Please design the piece that closes the left end of a small drone's wing. Datum: x forward from the masts, y left from the centreline, z up from the chord plane.

The 0.5 mm skins end at y = 745. There the section runs from x = -140 to -429, reaches z = 29 on top and is flat at z = -15 below. A 12 mm carbon tube, centred at x = -160, z = 5, ends at y = 750 and must be held. A 2 mm spanwise web ends at y = 745, from x = -230 to -228. Behind it a control panel swings, its end at y = 744, and your part forms that bay's side wall. The wall ends on a 6 mm trailing bar with its front edge at x = -392 and its top at z = 3.

Air load is about 7 N at 25 m/s. It sees sun and rain. Stay inside y = 950. We need 40 a year.

The load is small and the shape is curved all over, so this is a thin shell in PA12, printed from powder. It stands on its root in the printer, so its layer steps run along the airflow.

The root, from y = 745 to 750, closes the panel's bay with a wall about 1 mm thick. It laps 22 mm over the trailing bar, and behind the tip it is hollowed from below to save mass. Outboard of it a 0.85 mm shell shrinks in five steps to a 34 mm chord at y = 915.

An 8 mm lip, 2 mm thick, reaches inside the skins for bonding. It stops 1 mm ahead of the web.

The carbon tube enters a 12.2 mm bore in a 15 mm boss. With the wall behind it, the tube is held over 9 mm. Two 16 mm holes through the root wall let the powder out of the shell; once the tip is bonded on, they lie inside the wing.

CAD program (CadQuery, mm):

```python
"""Left tip."""

import math
import cadquery as cq

NOSE_X, LEAD_SWEEP = 325, 32
TAIL_X, TRAIL_SWEEP = -338, 7
BLEND = 60
ROOT_HEIGHT, TIP_HEIGHT = 86, 29
TIP_Y = 745
AEROFOIL = [(0, 0), (0, 0.54), (0.1, 1.08), (0.3, 1.3), (0.6, 0.86), (1, 0)]
BELLY, TIP_BELLY, KINK_Y = 24, 15, 520  # flat underside
CHIN, RAMP_X, TIP_RAMP_X = 60, -115, -205
SKIN = 0.5
BOND = 0.15
PLY = 2
TAIL_TOP = 2.9
TAIL_BOTTOM = 3.6
TIP_TAIL_X, TIP_WALL, TIP_LIP = -313, 0.85, 8
TIP_ROOT, TIP_STEP = 5, 33
TIP_ROWS = [(NOSE_X - math.tan(math.radians(LEAD_SWEEP)) * (TIP_Y + TIP_ROOT), TIP_TAIL_X, 1, 0),  # front, rear, share of the height, droop
            (-163, -313, 0.88, 0.35), (-184, -313, 0.75, 0.52), (-204, -311, 0.6, 0.55), (-225, -303, 0.44, 0.45), (-248, -282, 0.2, 0.2)]
BAYS = [(158, 318, -190, -160, -11, 185), (331, 491, -232, -184, -11, 185), (503, TIP_Y, -270, -240, -9, 150)]
BAR_GAP = 2
BAR_THICK = 6
OUTER_SPAR_X, OUTER_SPAR_Z, OUTER_SPAR_D, OUTER_SPAR_END = -160, 5, 12, 750
SPAR_PLAY = 0.2
CASSETTE_X = 8
CASSETTE_T = 2
WEB_X = CASSETTE_X + CASSETTE_T


def tan(degrees):
    return math.tan(math.radians(degrees))


def station(y):
    """Distance from the centre line, rounded where the two halves blend."""
    return abs(y) if abs(y) >= BLEND else (BLEND + y * y / BLEND) / 2


def lead(y):
    return NOSE_X - tan(LEAD_SWEEP) * station(y)


def trail(y):
    return TAIL_X - tan(TRAIL_SWEEP) * station(y)


def nose_set(y):
    """How much further back than its thickness a wall ends at the swept leading edge."""
    return math.hypot(1, tan(LEAD_SWEEP) * min(abs(y) / BLEND, 1))


def upper_poles(y, wall=0.0):
    """The upper side's Bezier curve at y, wall inside the outer surface."""
    height = ROOT_HEIGHT + (TIP_HEIGHT - ROOT_HEIGHT) * station(y) / TIP_Y
    inward = [(nose_set(y), 0), (nose_set(y), 0.7), (0.3, 1.15), (0, 1), (0, 1), (0, 1)]
    return [[(lead(y) + (trail(y) - lead(y)) * t - wall * a, height * h + TAIL_TOP * t - wall * b) for (t, h), (a, b) in zip(AEROFOIL, inward)]]


def lower_poles(y, wall=0.0):
    """The underside's three Bezier curves at y: chin, flat and ramp."""
    out = max(abs(y) - KINK_Y, 0) / (TIP_Y - KINK_Y)
    z = wall - BELLY - (TIP_BELLY - BELLY) * out
    ramp, nose = RAMP_X + (TIP_RAMP_X - RAMP_X) * out, lead(y) - wall * nose_set(y)
    chin, run = lead(y) - CHIN + 10 * out, ramp - trail(y)
    return [[(nose, 0), (nose, 0.6 * z), (lead(y) - 0.4 * CHIN, z), (chin, z)], [(chin, z), (ramp, z)],
            [(ramp, z), (ramp - 0.25 * run, z), (ramp - 0.6 * run, wall - 5), (trail(y), wall - TAIL_BOTTOM)]]


def reach(poles, x):
    """Where a Bezier curve passes x: its parameter and its height."""
    low, high = 0.0, 1.0
    for _ in range(48):
        s, row = (low + high) / 2, poles
        while len(row) > 1:
            row = [(a[0] + (b[0] - a[0]) * s, a[1] + (b[1] - a[1]) * s) for a, b in zip(row, row[1:])]
        low, high = (s, high) if row[0][0] > x else (low, s)
    return s, row[0][1]


def edges_of(curves, y):
    rows = [[cq.Vector(x, y, z) for x, z in c] for c in curves]
    return [cq.Edge.makeBezier(r) if len(r) > 2 else cq.Edge.makeLine(*r) for r in rows]


def closed(y, first, second):
    """The section at y between two chains of curves that both run from nose to tail."""
    ends = [[first[-1][-1], second[-1][-1]]] + ([[second[0][0], first[0][0]]] if first[0][0] != second[0][0] else [])
    return cq.Wire.assembleEdges(edges_of(first + ends[:1] + [c[::-1] for c in second[::-1]] + ends[1:], y))


def wing_body(wall, y0, y1):
    """The solid wing between two stations on one straight run."""
    sections = [closed(y, upper_poles(y, wall), lower_poles(y, wall)) for y in (y0, y1)]
    return cq.Workplane(obj=cq.Solid.makeLoft(sections, True))


def bar_front(bay):
    return bay[3] - bay[5] - BAR_GAP


def behind(x):
    """A block that takes away all of the tip's root behind x."""
    return cq.Workplane("YZ", origin=(x, TIP_Y, 0)).rect(100, 100).extrude(-300)


def up_to(curves, x):
    """A chain of Bezier curves, cut off at x."""
    row, kept = curves[-1], []
    s = reach(row, x)[0]
    while row:
        kept.append(row[0])
        row = [(a[0] + (b[0] - a[0]) * s, a[1] + (b[1] - a[1]) * s) for a, b in zip(row, row[1:])]
    return curves[:-1] + [kept]


def tip_body(wall):
    """The wing's last section, cut off blunt at the rear and shrunk from row to row."""
    root, sections = TIP_Y + TIP_ROOT, []
    for k, (front, rear, full, droop) in enumerate(TIP_ROWS):
        y = root + k * TIP_STEP - wall * (TIP_ROOT - 0.4 if k == 0 else 2 if k == len(TIP_ROWS) - 1 else k / 4)
        share = lambda x: (lead(root) - x) / (lead(root) - TIP_TAIL_X)
        sides = []
        for poles, way in ((upper_poles(root), 1), (lower_poles(root), -1)):
            shrunk = lambda x, z: (front - 2 * wall + (rear - front + 3 * wall) * share(x), way * max(abs(z) * full * (1 - droop * share(x) ** 2) - wall, 0.1 * abs(z)))
            sides.append([[shrunk(*p) for p in curve] for curve in up_to(poles, TIP_TAIL_X)])
        sections.append(closed(y, *sides))
    return cq.Workplane(obj=cq.Solid.makeLoft(sections))


def make_left_tip():
    bar = bar_front(BAYS[2])

    # its root is the outer wall of the last bay, and laps on the trailing bar
    lap = cq.Workplane("XY").box(60, 20, 20, centered=(False, True, False)).translate((bar - 60, TIP_Y, BAR_THICK / 2 - 20))
    part = wing_body(0, TIP_Y, TIP_Y + TIP_ROOT).cut(behind(bar - 22)).cut(lap)
    part = part.union(tip_body(0)).cut(tip_body(TIP_WALL))

    # the wall behind it is hollow from below
    x0, x1 = bar + 2, TIP_TAIL_X - 2
    room = cq.Workplane("XY").center((x0 + x1) / 2, TIP_Y).rect(x1 - x0, 100).extrude(BELLY, both=True)
    part = part.cut(wing_body(0, TIP_Y + 1, TIP_Y + TIP_ROOT - 1).translate((0, 0, -1.2)).intersect(room))

    # lip that is bonded inside the skins
    hollow = lambda y: closed(y, *(up_to(poles(y, SKIN + BOND + PLY), BAYS[2][3]) for poles in (upper_poles, lower_poles)))
    lip = (
        wing_body(SKIN + BOND, TIP_Y - TIP_LIP, TIP_Y)
        .cut(cq.Workplane(obj=cq.Solid.makeLoft([hollow(TIP_Y - TIP_LIP - 1), hollow(TIP_Y + 1)], True)))
        .cut(behind(BAYS[2][3] + WEB_X + PLY + 1))
    )
    part = part.union(lip)

    # socket for the outer spar, and powder holes
    socket = cq.Workplane("XZ", origin=(OUTER_SPAR_X, TIP_Y - 8, OUTER_SPAR_Z))
    part = part.union(socket.circle(OUTER_SPAR_D / 2 + 1.5).extrude(-9))
    part = part.cut(socket.circle((OUTER_SPAR_D + SPAR_PLAY) / 2).extrude(-(OUTER_SPAR_END - TIP_Y + 8.5)))
    holes = cq.Workplane("XZ", origin=(0, TIP_Y, 0)).pushPoints([(-185, 6), (-208, 6)]).circle(8).extrude(TIP_ROOT, both=True)
    return part.cut(holes)


result = make_left_tip()
```
